The tip of each contact head in a wafer prober is set for height by a fine screw. The part wanted here carries the tip's arm below the head's body and lets it rise and fall without any play.

Distances are from the head's pivot screw, at mid-travel; heights are below the body's flat underside.

- Fixing to the body: two M2 screws, 31.1 mm outward, 8 mm apart.
- Height screw: ball tip, 13.4 mm inward and 1.6 mm down, moving 0.31 mm each way. The part must press up on it at every setting, with about 5 N.
- Insulating block: hangs underneath on two 2 mm rivets, 11.4 mm inward, 7 mm apart.
- Pivot washers, 9 mm across, and a 7 mm screw head reach 5.1 mm down. They shift 2.5 mm each way along the head.
- Used at 18 to 28 °C.
- 320 a year.

A hinge pin would need clearance, and clearance at the tip would spoil a touchdown of hundredths of a millimetre. A bending strip has none, so the arm is one piece of phosphor bronze, 0.8 mm thick and 14 mm wide. It is laser-cut and bent, with no die to pay for.

The rear lies flat on the body under its two screws. A 30° joggle then drops the strip by 1.6 mm, which gives the arm room to move up as well as down. The inside bend radius is 1.6 mm, twice the thickness, to suit spring-hard metal.

A window 9.6 mm wide and 14.6 mm long lets the pivot's washers pass through over the whole travel. It leaves two side strips of 2.2 mm, the weakest place. At 5 N they see 5 x 15.9 x 6 / (4.4 x 0.8²) = 170 MPa, which spring-temper bronze bears easily. The 5 N itself is still to be tested.

A strip with the joggle alone would not give it. Its top would lie 1.6 mm down, just where the screw's tip stands at mid-setting, so it would bear there with 0 N and hang 0.31 mm clear at the highest setting. From the edge of the fixing screws' heads, 42.6 mm from the height screw, 5 N bends a plain strip by 5 x 42.6³ / (3 x 110 000 x 0.597) = 1.96 mm, and the window adds about 0.35 mm: 2.3 mm in all. So the strip has one more bend, 5.4° upward toward the front, on a line 11.3 mm outward of the pivot. That lifts the free strip by 2.3 mm at the height screw, and 5 N brings its front level again. Over the screw's travel the force then runs from about 4.3 to 5.7 N.

The model, in OpenSCAD:

```openscad
// Probe flexure. Carries the probe's arm without play, and presses up on the height screw with 5 N.
// It is drawn free, with its front raised; in place, the screw presses the front level.
// x runs outward from a point 51.4 mm inward of the pivot screw at mid-travel;
// z runs up from the body's top, 3.9 mm above its flat underside.

$fn = 96;

REACH = [-0.9, 4.1];
BODY_X = [35, 86];
BODY_T = 3.9;
PIVOT_R = 53;
FLEX_T = 0.8;
FLEX_R = 1.6;
FLEX_W = 14;
FLEX_FRONT = 36;
FLEX_BEND = 78.5;
FLEX_DROP = 1.6;
FLEX_ANGLE = 30;
FLEX_RISE = 5.4;  // upward bend of the front, which 5 N presses level
FLEX_RISE_X = 62.7;
FLEX_SCREWS = [[82.5, -4], [82.5, 4]];
FLEX_RIVETS = [[40, -3.5], [40, 3.5]];
FLEX_WINDOW = 9.6;
TONGUE_T = 3;
TONGUE_Z = -BODY_T - FLEX_DROP - FLEX_T - TONGUE_T;

// Holes from z0 to z1.
module holes(d, z0, z1, places) {
    for (p = places)
        translate([p[0], p[1], z0]) cylinder(d = d, h = z1 - z0);
}

// Room for the head's reach, about the pivot screw.
module pivot_slot(width) {
    hull()
        for (r = REACH)
            translate([PIVOT_R - r, 0]) circle(d = width);
}

function arc(c, r, a0, a1, n = 8) =
    [for (i = [0 : n]) let (a = a0 + (a1 - a0) * i / n) c + r * [cos(a), sin(a)]];

// The strip's line from back to front, moved up by s.
function flexure_line(s) =
    let (
        high = -BODY_T - FLEX_T / 2,
        low = high - FLEX_DROP,
        r = FLEX_R + FLEX_T / 2,
        t = r * tan(FLEX_ANGLE / 2),
        foot = FLEX_BEND - FLEX_DROP / tan(FLEX_ANGLE)
    )
    concat(
        [[BODY_X[1], high + s]],
        arc([FLEX_BEND + t, high - r], r + s, 90, 90 + FLEX_ANGLE),
        arc([foot - t, low + r], r - s, 270 + FLEX_ANGLE, 270),
        arc([FLEX_RISE_X + r * tan(FLEX_RISE / 2), low + r], r - s, 270, 270 - FLEX_RISE),
        [[FLEX_RISE_X, low] + (FLEX_RISE_X - FLEX_FRONT) * [-cos(FLEX_RISE), sin(FLEX_RISE)]
            + s * [sin(FLEX_RISE), cos(FLEX_RISE)]]
    );

module strip_profile() {
    top = flexure_line(FLEX_T / 2);
    bottom = flexure_line(-FLEX_T / 2);
    polygon(concat(top, [for (i = [len(bottom) - 1 : -1 : 0]) bottom[i]]));
}

// Turns what is cut in the front up with it, about the line of its bend.
module raised() {
    low = -BODY_T - FLEX_DROP - FLEX_T / 2;
    translate([FLEX_RISE_X, 0, low]) rotate([0, FLEX_RISE, 0])
        translate([-FLEX_RISE_X, 0, -low]) children();
}

module strip() {
    difference() {
        rotate([90, 0, 0])
            linear_extrude(height = FLEX_W, center = true) strip_profile();
        raised() {
            translate([0, 0, TONGUE_Z])
                linear_extrude(height = -TONGUE_Z) pivot_slot(FLEX_WINDOW);
            holes(2.1, TONGUE_Z, 0, FLEX_RIVETS);
        }
        holes(2.2, TONGUE_Z, 0, FLEX_SCREWS);
    }
}

strip();
```
